- Steers a grill's charcoal drawer along its rail and keeps the drawer's tail from rising when it hangs out. One at each side: 40,000 a year.
- Datum: height from the rail's top face, width from the drawer's centre plane, depth from the outer face of the end wall that the drawer passes through.
- Rail: 1.2 mm steel, flat from 127 to 179 mm off centre.
- Drawer rim: upright, 1.2 mm thick, outer face at 149.6 mm, top edge at 27 mm.
- Drawer tail: closed by a 1.2 mm end plate, whose top edge is level with the rim's and goes in first, under the guide's top.
- The drawer travels 540 mm. Its tail is then 258 mm inside the end wall and pushes up with about 78 N when the drawer is empty, shared by two guides. Each kilogram of charcoal adds about 6.4 N.
- There the user lifts the drawer a little over 2 mm to free it from its stop, and later slides it back in by feel.
- Hot, with ash and grit; no lubricant.

Two faces are needed, one beside the rim and one above it, plus a foot on the rail. A Z section gives all three from one strip of 1.2 mm DC01, blanked and folded.

- **Side play, 2 mm:** grit and paint need room.
- **Play above, 2.5 mm:** the drawer can rise far enough to pass its stop, but no further.
- **Top flange:** it reaches 10 mm past the rim. The rim pushes up close to the web, so 39 N a side hardly bends it, nor do the 55 N a side that 5 kg of charcoal brings.
- **Length, 240 mm:** set from 63 to 303 mm inside the wall, it still holds the tail at full travel.

At both ends the web and the top carry tabs bent away by 25°. They widen the entry by about 6 mm, so that the drawer finds its way back in. The 14 mm foot points away from the drawer and is spot welded to the rail before painting.

CAD program (CadQuery, mm):

```python
"""Drawer guide. A Z along x whose foot lies on the rail: its web steers the pan, which is the drawer's body, and its top keeps the pan's tail down.

x = 0 is the guide's middle, 183 mm inside the end wall's outer face; y = 0 is the drawer's centre plane; z = 0 lies 135 mm above the rail's top face.
"""

import math
import cadquery as cq

G18 = 1.21
GUIDE_L = 240
GUIDE_FLANGE = 14
GUIDE_PLAY = 2
GUIDE_LIFT = 2.5
LEAD_ROOT, LEAD_L, LEAD_A = 5, 14, 25  # tabs at the ends of rails and guides lead the pan in
PAN_FLOOR = -180
PAN_SHELF = -155
PAN_STEP = -134.4
PAN_TOP = -108
PAN = ((92, PAN_FLOOR), (110, PAN_SHELF), (122, PAN_SHELF), (122, PAN_STEP), (149, PAN_STEP), (149, PAN_TOP))
GUIDE_Y = PAN[-1][0] + GUIDE_PLAY + G18


def folded(t, outline, inside, outside):
    """The section of a strip with a sharp outline, bent at an inside radius of one thickness."""
    section = cq.Sketch().polygon([*outline, outline[0]])
    for corners, radius in ((inside, t), (outside, 2 * t)):
        for x, y in corners:
            section = section.reset().vertices(cq.selectors.NearestToPointSelector((x, y, 0))).fillet(radius)
    return section.reset()


def lead_ins(plane, half_length, width):
    """A tab at each end of a flange whose middle plane is the plane's xz; both are bent toward its y."""
    root = half_length + LEAD_ROOT
    a, h = math.radians(LEAD_A), G18 / 2
    tip_x, tip_y = root + LEAD_L * math.cos(a), LEAD_L * math.sin(a)
    inside = (root - h * math.tan(a / 2), h)
    outside = (root + h * math.tan(a / 2), -h)
    outline = [
        (half_length, -h),
        outside,
        (tip_x + h * math.sin(a), tip_y - h * math.cos(a)),
        (tip_x - h * math.sin(a), tip_y + h * math.cos(a)),
        inside,
        (half_length, h),
    ]
    tab = cq.Workplane(plane).placeSketch(folded(G18, outline, [inside], [outside])).extrude(width / 2, both=True)
    return tab.union(tab.mirror("YZ"))


foot, top, tab = PAN_STEP, PAN_TOP + GUIDE_LIFT + G18 / 2, GUIDE_FLANGE - 3 * G18
h = G18 / 2
inside = [(-GUIDE_Y - h, foot + h), (-GUIDE_Y + h, top - h)]
outside = [(-GUIDE_Y + h, foot - h), (-GUIDE_Y - h, top + h)]
outline = [
    (-GUIDE_Y - GUIDE_FLANGE, foot - h),
    outside[0],
    inside[1],
    (GUIDE_FLANGE - GUIDE_Y, top - h),
    (GUIDE_FLANGE - GUIDE_Y, top + h),
    outside[1],
    inside[0],
    (-GUIDE_Y - GUIDE_FLANGE, foot + h),
]
guide = (
    cq.Workplane("YZ")
    .placeSketch(folded(G18, outline, inside, outside))
    .extrude(GUIDE_L / 2, both=True)
    .union(lead_ins(cq.Plane((0, -GUIDE_Y, (foot + top) / 2), (1, 0, 0), (0, 0, -1)), GUIDE_L / 2, top - foot - 6 * G18))
    .union(lead_ins(cq.Plane((0, GUIDE_FLANGE - GUIDE_Y - tab / 2, top), (1, 0, 0), (0, -1, 0)), GUIDE_L / 2, tab))
)

result = guide
```
